Design the front leg of a small desktop robot that children pin together by hand.

Take the front pin as datum. This 4.8 mm pin runs right through the leg, into a base beam on the inner side and an upright on the outer side. A second 4.8 mm pin, 16 mm behind it at the same height, joins the leg to the base beam only. The table lies 35.7 mm below the two pins, and the foot must stand straight under the front one. Both pins have a collar 5.9 mm across, of which 0.8 mm must sink into the leg's face. The second pin ends inside the leg: its slit tip springs out to 5.6 mm across in the last 0.8 mm before the outer face, and must catch there.

The beams on either side leave 8.1 mm between them. Each front foot carries up to 3 N. Spare places for pins on the 8 mm grid are welcome, since the piece goes into other builds. Classroom use, 200,000 a year.

A straight leg on the front pin alone would swing. The leg is therefore an L: three holes along the base beam, so that the second pin holds the angle, and four more holes downward. The foot stands under the corner, so its 3 N go straight up into the front pin and hardly bend the leg.

At so small a load ABS is enough, moulded in two plates and drafted 0.6 degrees both ways from the middle. The bar is 7.4 high and 7.9 wide, which leaves 0.1 to each neighbour. Its round end, 3.7 in radius, touches the table 35.7 below the pins.

All seven holes are 4.9 at the waist with a 6.2 × 0.8 recess at both mouths, so either face takes a collar or lets a pin's tip spring out and catch. Pockets between most of the holes, 3 deep from each side, keep the walls thin.

The model, in CadQuery:

```python
"""Angle beam."""

from math import radians, sqrt, tan
import cadquery as cq

PITCH = 8
DRAFT = 0.6
BEAM_H = 7.4
BEAM_W = 7.9  # along the holes
HOLE_D = 4.9  # at its waist
RECESS_D, RECESS_DEPTH, RECESS_DRAFT = 6.2, 0.8, 4
POCKET_H, POCKET_RING, POCKET_DEPTH = 5.4, 3.65, 3  # coring between two holes
LEG_DROP = 4

SEAT = BEAM_W / 2 - RECESS_DEPTH


def pin_hole():
    """The room for a pin through a beam's width, with a recess at each mouth."""
    mouth_r = RECESS_D / 2
    floor_r = mouth_r - RECESS_DEPTH * tan(radians(RECESS_DRAFT))
    seat_r = HOLE_D / 2 + SEAT * tan(radians(DRAFT))
    return (
        cq.Workplane("XZ")
        .polyline([
            (0, -BEAM_W / 2),
            (mouth_r, -BEAM_W / 2),
            (floor_r, -SEAT),
            (seat_r, -SEAT),
            (HOLE_D / 2, 0),
            (seat_r, SEAT),
            (floor_r, SEAT),
            (mouth_r, BEAM_W / 2),
            (0, BEAM_W / 2),
        ])
        .close()
        .revolve(360, (0, 0), (0, 1))
    )


def pocket_pair():
    """The waisted pockets that core a beam out between two holes, one in each face."""
    y = POCKET_H / 2
    x = PITCH / 2 - sqrt(POCKET_RING**2 - y**2)
    neck = PITCH / 2 - POCKET_RING
    waist = (
        cq.Sketch()
        .segment((-x, -y), (x, -y))
        .arc((x, -y), (neck, 0), (x, y))
        .segment((x, y), (-x, y))
        .arc((-x, y), (-neck, 0), (-x, -y))
        .assemble()
        .vertices()
        .fillet(0.3)
        .reset()
    )
    return (
        cq.Workplane("XY", origin=(0, 0, -BEAM_W / 2))
        .placeSketch(waist)
        .extrude(POCKET_DEPTH, taper=DRAFT)
        .mirror("XY", union=True)
    )


def beam_bar(left, bottom):
    """The solid bar from (left, 0) round the corner to (0, bottom), drafted both ways from its middle."""
    r = BEAM_H / 2
    return (
        cq.Workplane("XY")
        .moveTo(left, r)
        .threePointArc((left - r, 0), (left, -r))
        .lineTo(-r, -r)
        .lineTo(-r, bottom)
        .threePointArc((0, bottom - r), (r, bottom))
        .lineTo(r, 0)
        .threePointArc((r * sqrt(0.5), r * sqrt(0.5)), (0, r))
        .close()
        .extrude(BEAM_W / 2, taper=DRAFT)
        .mirror("XY", union=True)
    )


short = [(-k * PITCH, 0) for k in range(3)]
long = [(0, -k * PITCH) for k in range(LEG_DROP + 1)]

beam = beam_bar(short[-1][0], long[-1][1])

hole = pin_hole()
for x, y in short[1:] + long:
    beam = beam.cut(hole.translate((x, y, 0)))

pocket = pocket_pair()
beam = beam.cut(pocket.translate((-1.5 * PITCH, 0, 0)))
upright = pocket.rotate((0, 0, 0), (0, 0, 1), 90)
for k in range(LEG_DROP):
    beam = beam.cut(upright.translate((0, -(k + 0.5) * PITCH, 0)))

result = beam
```
